A monitor turns from landscape to portrait on this pin, and must stay at any angle with no adjustment for the life of the product.

In order along the pin: two disc springs, 23 x 10.2 x 1.25 mm, set face to face; a bracket wall 2.5 mm thick with a 10.2 mm hole; a fibre disc 2 mm thick, 24 mm outside and 10.5 mm inside; and a carrier plate 2.5 mm thick with an 8.1 mm hole. Each spring is 1.9 mm high when free and presses with 2 kN at 1.5 mm. The pin turns with the carrier.

Behind the bracket wall there is 6.5 mm of room for springs and pin. On the far side the carrier is dished, 3 mm deep, and a flat plate closes the dish. The screen brings 3.5 N m of bending, half more in test. We assemble 100,000 a year.

No adjustment means that a length must set the friction, so this is a shoulder rivet. The shoulder is 10 mm across and 7.5 mm long: two springs at 1.5 mm, 2.5 mm of wall and 2 mm of disc. When the tail is set, the carrier stops against the shoulder and the springs stand at about 2 kN; each 0.1 mm of error in shoulder, wall or disc moves that by some 0.2 kN. The shoulder must not be crushed: at a yield point of about 250 MPa its 79 mm² bear some 20 kN, but the ring on which the carrier stops, 10 mm outside and 8.1 mm inside, has only 27 mm² and bears some 7 kN. So the tail is set by orbital riveting, which needs less than 20 kN, while a sleeve round the tool holds the carrier down against the springs with 3 kN, of which about 1 kN reaches the ring. How much the spreading tail adds to that is still to be tried: set rivets must be cut open, and their shoulders must still be 7.5 mm long.

That preload also keeps the joint from rocking. On a 24 mm disc a gap would begin to open at about 2 kN × 3.6 mm = 7 N m, above the 5.2 N m of the test. A thin wall, a thin disc and a long shoulder lower it: 0.2 mm in all leaves 1.6 kN and 5.8 N m, but 0.3 mm only 1.4 kN and 5.0 N m. So wall and disc must each be held to ±0.08 mm, closer than ordinary sheet, and the shoulder to ±0.04 mm.

The head is 17 mm across and 2.5 mm high, so springs and head use 5.5 of the 6.5 mm. The 8 mm tail is set to a head 12 mm across and 2.5 mm high, 0.5 mm below the dish's rim.

It is cold-headed from soft C10C, which lets the tail spread without cracking, and zinc plated.

The part in CadQuery (millimetres):

```python
"""Rivet. The shoulder sets the disc springs' preload; the tail is set in the carrier's dish."""

import cadquery as cq

SHEET = 2.5
DISC_T = 2
RIVET_D = 10
RIVET_TAIL = 8
RIVET_HEAD = 17
RIVET_SET = 12
RIVET_HEAD_H = 2.5
SPRING_H = 1.5
RIVET_SHOULDER = 2 * SPRING_H + SHEET + DISC_T

floor = RIVET_SHOULDER + SHEET
top = floor + RIVET_HEAD_H

result = (
    cq.Workplane("XZ")
    .moveTo(0, -RIVET_HEAD_H)
    .lineTo(RIVET_HEAD / 2 - 1, -RIVET_HEAD_H)
    .tangentArcPoint((1, 1))
    .lineTo(RIVET_HEAD / 2, -0.3)
    .tangentArcPoint((-0.3, 0.3))
    .lineTo(RIVET_D / 2 + 0.2, 0)
    .tangentArcPoint((-0.2, 0.2))
    .lineTo(RIVET_D / 2, RIVET_SHOULDER)
    .lineTo(RIVET_TAIL / 2, RIVET_SHOULDER)
    .lineTo(RIVET_TAIL / 2, floor)
    .lineTo(RIVET_SET / 2, floor)
    .lineTo(RIVET_SET / 2, top - 1.5)
    .tangentArcPoint((-1.5, 1.5))
    .lineTo(0, top)
    .close()
    .revolve(360, (0, 0, 0), (0, 1, 0))
)
```
